Ten robot fish a year need a clear tail fin that looks natural and follows the beat without flopping. Datum: the tail's pivot axis and the fish's long axis; distances in mm.

- The fin is held in the end of a soft silicone tail, moulded round it. That end is rounded to a 9 radius, lies 14.7 behind the pivot at its middle, and is about 9.6 high.
- A hollow inside the tail ends 12.1 behind the pivot, and the fin must stay out of it.
- The nose is 40.6 ahead of the pivot, and the whole fish may be 70 long.
- The tank floor is 27 below the axis.
- Motion: 23° each way at 1.25 Hz, peaking at 181° a second, in fresh water at 26 °C.

A clear fin that must hold its shape can be very thin if the film is stiff. I take 0.05 mm polyester (PET) and laser cut it, which needs no tool for ten.

The tip lies 22.4 mm behind the pivot, so it peaks at 71 mm/s, and the water presses with about 5 Pa. The tip, in the upper lobe, is 9.0 mm from the nearest silicone. On that much free film at 4 GPa, the water bends it by about 0.1 mm, so no ribs are needed.

The outline is one smooth curve about 15.5 mm high, with a shallow fork and a longer upper lobe. The whole fish comes to 63 mm.

A straight-edged tongue, 6.6 mm high at its front, reaches to 12.8 mm behind the pivot. That puts 1.9 mm of film in the silicone at the middle, and leaves 0.7 mm of rubber before the hollow. Silicone does not bond to bare PET, and the tongue narrows toward its front, so a pull draws a plain one out. Three 0.8 mm holes therefore let the rubber run through the film and key it. They are 2 mm apart in an upright row 13.6 mm behind the pivot, the middle one 0.3 mm above the fish's long axis. That leaves 0.4 mm of film ahead of each hole, and at least 0.4 mm of silicone behind it.

The model, in build123d:

```python
"""Tail fin, drawn flat: x runs toward the nose from a point 11.2 ahead of the pivot, y runs up from the fish's long axis."""

from build123d import *

LENGTH = 63
NOSE_X = 29.4
FILM = 0.05
TAIL_FIN_EDGE = [(-24.8, 5.1), (-28.7, 7.1), (-32.4, 7.7), (NOSE_X - LENGTH, 7.2), (-33.2, 5.7), (-32.1, 3.8), (-30.2, 0.9), (-29.8, -0.7),
                 (-30.5, -3.5), (-30.5, -6.4), (-29.4, -7.7), (-27.6, -7.0), (-24.6, -4.6)]
TAIL_FIN_TONGUE = [(-24, -3), (-24, 3.6)]  # in the sleeve's end
TAIL_FIN_HOLES_AT, TAIL_FIN_HOLE_D, TAIL_FIN_HOLE_PITCH, TAIL_FIN_HOLES = (-24.8, 0.3), 0.8, 2, 3  # the silicone runs through them and keys the fin

with BuildPart() as fin:
    with BuildSketch():
        with BuildLine():
            Spline(*TAIL_FIN_EDGE)
            Polyline(TAIL_FIN_EDGE[-1], *TAIL_FIN_TONGUE, TAIL_FIN_EDGE[0])
        make_face()
        with Locations(TAIL_FIN_HOLES_AT):
            with GridLocations(0, TAIL_FIN_HOLE_PITCH, 1, TAIL_FIN_HOLES):
                Circle(TAIL_FIN_HOLE_D / 2, mode=Mode.SUBTRACT)
    extrude(amount=FILM, dir=(0, 0, 1))

result = fin.part
```
